Four 20 mm thick steel pads stick out up to 88 mm from the inner faces of a welded frame, and a gangway's walkway is bolted down on them. Each pad takes two M16 bolts, 40 mm apart, in holes drilled and tapped right through it after welding. The frame is 80 × 80 × 3 mm square tube with 6 mm outer corner radii; each pad's top is level with the tube's top. With a person at the gangway's tip, a front pad is pressed down with about 5 kN, centred 40 mm from the tube's face. Design the support under each pad that keeps this load from bending the tube's thin wall. It is welded in, works outdoors at sea, and forty are needed a year.

5 kN at 40 mm is 200 N·m. The pad alone would pass that into a 3 mm wall over its own 20 mm thickness, as a pair of forces of about 10 kN. An upright rib below it stretches the lever to about 60 mm and cuts them to 3.3 kN.

The rib is 8 mm S235, laser-cut, and needs no bending or drilling. It runs 60 mm out under the pad and 52 mm down the tube. Below the pad the tube's face is flat for 54 mm before the corner radius starts, so the whole upright edge lies on flat metal and can be welded with an even fillet.

The slanting edge stops 8 mm short of a point at both ends. A sharp tip would burn away in the weld. The rib is painted with the frame.

The two rear ribs have a place of their own. A rear pad meets its tube at a slant, and a rib set square to the tube at the middle of that joint would pass only 4 mm from the middle of one bolt hole: drill and tap would cut into its top edge and its weld. So each rear rib is welded in 21 mm along the tube from there, toward the pad's shorter side. It then runs midway between the two holes and clears each by 5 mm, which leaves room for a 4 mm fillet. The rib itself is the same under all four pads.

CAD program (OpenSCAD, mm):

```openscad
// Pad gusset.

$fn = 96;

// Under a rear pad it is welded in 21 from the middle of the joint, toward the pad's shorter side, to run midway between the bolt holes
pad_gusset = [[0, 0], [-60, 0], [-60, -8], [-8, -52], [0, -52]];
pad_gusset_t = 8;

module pad_gusset_blank() {
    polygon(pad_gusset);
}

linear_extrude(height = pad_gusset_t)
    pad_gusset_blank();
```
